Carries a belt pulley at one end of a telescopic arm. Two are used in each product, 400 a year.

Datum: the pulley's axis.

- Pulley: 17 mm wide with a 1 mm shim on each side. The belt's back runs round it at a radius of 20 mm, between pulley and mounting face.
- Axle: a shoulder screw, 8 mm in diameter and 25 mm long at the shoulder, with an M6 thread 11 mm long.
- Mounting face: 34 mm from the axis, square to the belt's runs. Two M5 screws come through the plate beyond it, 12 mm each side of the axis in the belt's plane.
- At one end of the arm these screws also draw the part up to tension the belt.
- Room: 25 mm from the axis to a sliding arm behind, 24 mm to the cable chain on that arm's upper end, which passes behind the upper pulley when the arm is raised, and 25.5 mm from the pulley's middle to a bar on one side.
- Load: 550 N, away from the mounting face.

The pulley needs support on both sides, so this is a fork milled from 6061-T6 bar. The slot is 19 mm wide, for pulley and shims. Its floor lies 22 mm from the axis and clears the belt's back by 2 mm.

The cheeks differ. One is 6 mm thick with a plain 8 mm hole, the other 11 mm with the M6 thread. Six and nineteen make 25, so the screw's shoulder seats on the thick cheek and tightening it doesn't pinch the fork. Half the load on the thin cheek gives 275 / (8 x 6) = 6 MPa.

The remaining 12 mm of base is tapped through for the M5 screws, over twice their diameter in aluminium. The fork is 44 mm wide and keeps 3 mm from the sliding arm and 2 mm from its cable chain. The slot is cut last, so the block is still stiff while it is drilled.

The model, in OpenSCAD:

```openscad
// Yoke.

$fn = 96;
eps = 0.01;

ARM_PULLEY_W = 17;
YOKE_BASE = 34;
YOKE_GAP = ARM_PULLEY_W + 2;
YOKE_SLOT = 22;
YOKE_HOLES = [for (y = [-12, 12]) [0, y, YOKE_BASE]];

gap = YOKE_GAP / 2;

module outline() {
    hull() {
        for (x = [-22 + 16, 22 - 16])
            translate([x, -20 + 16]) circle(r = 16);
        translate([-22, -20 + 16]) square([44, YOKE_BASE + 20 - 16]);
    }
}

difference() {
    translate([-gap - 11, 0, 0])
        rotate([90, 0, 90])
            linear_extrude(height = 2 * gap + 17) outline();

    translate([-gap, -22 - eps, -20 - eps])
        cube([2 * gap, 44 + 2 * eps, YOKE_SLOT + 20 + eps]);

    rotate([0, 90, 0]) cylinder(d = 8, h = gap + 6 + eps);
    rotate([0, -90, 0]) cylinder(d = 6, h = gap + 11 + eps);

    for (p = YOKE_HOLES)
        translate(p - [0, 0, 12 + eps]) cylinder(d = 5, h = 12 + 2 * eps);
}
```
